- Hangs the upper end of a lift actuator on an upright 3 mm bulkhead. When the lifted tool rests on the floor, the actuator must be free to rise by 40 mm, so that the tool floats.
- Datum: the bulkhead's face, and the actuator pin's lowest place, 35 mm off that face.
- The pin is of phosphor bronze, 10 mm thick with a grip of 30 mm, and moves straight up from the datum.
- The actuator's end is a round neck of 20 mm, which reaches 12 mm above the pin. Its wider gearbox starts 57 mm below the pin.
- The bulkhead has two 6.6 mm holes on the clevis's middle line, 2 mm below and 28 mm above the pin's lowest place. M6 screws reach 9 mm out of it.
- Load: 750 N downward at the actuator's peak.
- Wet surroundings, thousands of lifts.
- 400 a year.

The float needs no mechanism of its own: I make the pin's hole a slot. It is 50.2 mm long and 10.2 wide, which gives a 10 mm pin its 40 mm of travel. The lifted tool hangs at its lower end.

The body is a 70 mm length of flat bar, 30 mm wide to suit the pin's grip. A 21 mm gap is milled into it for the 20 mm neck, which leaves two cheeks of 4.5 mm. At 750 N the pin presses on them with 750 / (2 × 4.5 × 10) = 8.3 MPa, so wear is slow even in aluminium. The clevis must be anodised and its slot greased, because in the wet the bronze pin would corrode bare aluminium. Almost 10 mm is left beyond each end of the slot. The body can't be longer below: at full float the gearbox comes within 2 mm of it.

The gap stops 21 mm from the bulkhead. That leaves room for two blind M6 threads, 12 mm deep, which the drill doesn't break through, and 4 mm between the neck and the gap's floor. Sawing, milling and a drill jig suit this number; a casting would still need the same cuts.

The part in CadQuery (millimetres):

```python
"""Actuator clevis. A lifted deck or squeegee hangs at the lower end of the slot.
The origin is on the bulkhead's face, 20 mm above the pin's lowest place; y points up and z away from the bulkhead."""

import cadquery as cq

PIN_D = 10
FORK_W = 30
FORK_GAP = 21
LUG_HOLE = PIN_D + 0.2
CLEVIS_H = 70
CLEVIS_EYE = 14
ACTUATOR_OUT = 35
FLOAT = 40
PITCH = {3: 0.5, 4: 0.7, 5: 0.8, 6: 1, 8: 1.25}


def turned(*points):
    """A solid of revolution about z from (diameter, z) points."""
    return (
        cq.Workplane("XZ")
        .polyline([(d / 2, z) for d, z in points])
        .close()
        .revolve(360, (0, 0, 0), (0, 1, 0))
    )


CLEVIS_HOLES = [(0, up) for up in (-22, 8)]


def blind_thread(d, length):
    """A tapped hole up from z = 0, with the core drill's run-out and point."""
    core, depth = round(d - PITCH[d], 1), length + 3 * PITCH[d]
    return turned((0, 0), (d, 0), (d, length), (core, length), (core, depth), (0, depth + 0.3 * core))


def clevis_slot():
    return (
        cq.Workplane("YZ")
        .center(0, ACTUATOR_OUT)
        .slot2D(FLOAT + LUG_HOLE, LUG_HOLE)
        .extrude(FORK_W, both=True)
    )


part = (
    cq.Workplane("XY")
    .rect(FORK_W, CLEVIS_H)
    .extrude(ACTUATOR_OUT + CLEVIS_EYE)
)
gap = (
    cq.Workplane("XY")
    .workplane(offset=ACTUATOR_OUT - CLEVIS_EYE)
    .rect(FORK_GAP, 2 * CLEVIS_H)
    .extrude(ACTUATOR_OUT + CLEVIS_EYE)
)
part = part.cut(gap).cut(clevis_slot())
for x, y in CLEVIS_HOLES:
    part = part.cut(blind_thread(6, 12).translate((x, y, 0)))

result = part
```
